This is the bottom member of a hollow press ram that drives ten nails at once. Twenty a year.

Measure from the ram's middle and the member's underside. Two upright steel webs, 15 mm thick and 1720 mm long, stand 60 mm apart and are joined to its sides. The portal's side plates are 865 mm from the middle at each end.

At 825 mm each side, a height screw's 16 mm journal reaches 25 mm down into it. The screw pushes down on a 38 mm bronze washer lying on top, with up to 13.2 kN. At 795 mm each side, an M10 screw from below holds a spring's locating peg and needs 20 mm of thread. Below, two 25 mm wide bars, centred 24.5 mm off the middle line, press up with 2 kN at each nail. The ram makes 58 strokes a minute.

The piece must take each screw's thrust into both webs and keep them 60 mm apart. A 60 x 40 mm flat bar in S355 does this with two saw cuts; holes are drilled in a jig. It is 1720 mm long, like the webs, and leaves 5 mm to each side plate.

Treat 50 mm of bar round the journal hole as a beam across the 60 mm gap. The moment is 13.2 kN x 60/4 = 198 Nm. On 33.5 x 40²/6 = 8930 mm³ that is 22 MPa. Each nail's 2 kN enters close to the webs, so it bends the bar less.

The journal holes are 16.5 mm, so the screws turn freely and the washers locate the thrust. The M10 holes are blind: 20 mm of thread and a 24.5 mm core leave over 15 mm of steel above. About 17 mm remains between each thread and its journal hole.

The model, in CadQuery:

```python
"""Ram sole."""

import cadquery as cq

SIDES = (-1, 1)
PITCH = 1.5  # ISO coarse, M10
RAM_HALF = 860
RAM_GAP = 60
RAM_SOLE = 40
JACK_X = 825
JACK_JOURNAL = 16
SPRING_X = 795

jacks = [(s * JACK_X, 0) for s in SIDES]
springs = [(s * SPRING_X, 0) for s in SIDES]

bar = (
    cq.Workplane("XY")
    .box(2 * RAM_HALF, RAM_GAP, RAM_SOLE, centered=(True, True, False))
    .faces("<Z")
    .workplane(origin=(0, 0, 0))
    .pushPoints(jacks)
    .hole(JACK_JOURNAL + 0.5)
    # A blind thread; its core hole goes three pitches deeper.
    .pushPoints(springs)
    .hole(10, 20)
    .pushPoints(springs)
    .hole(10 - PITCH, 20 + 3 * PITCH)
)

result = bar
```
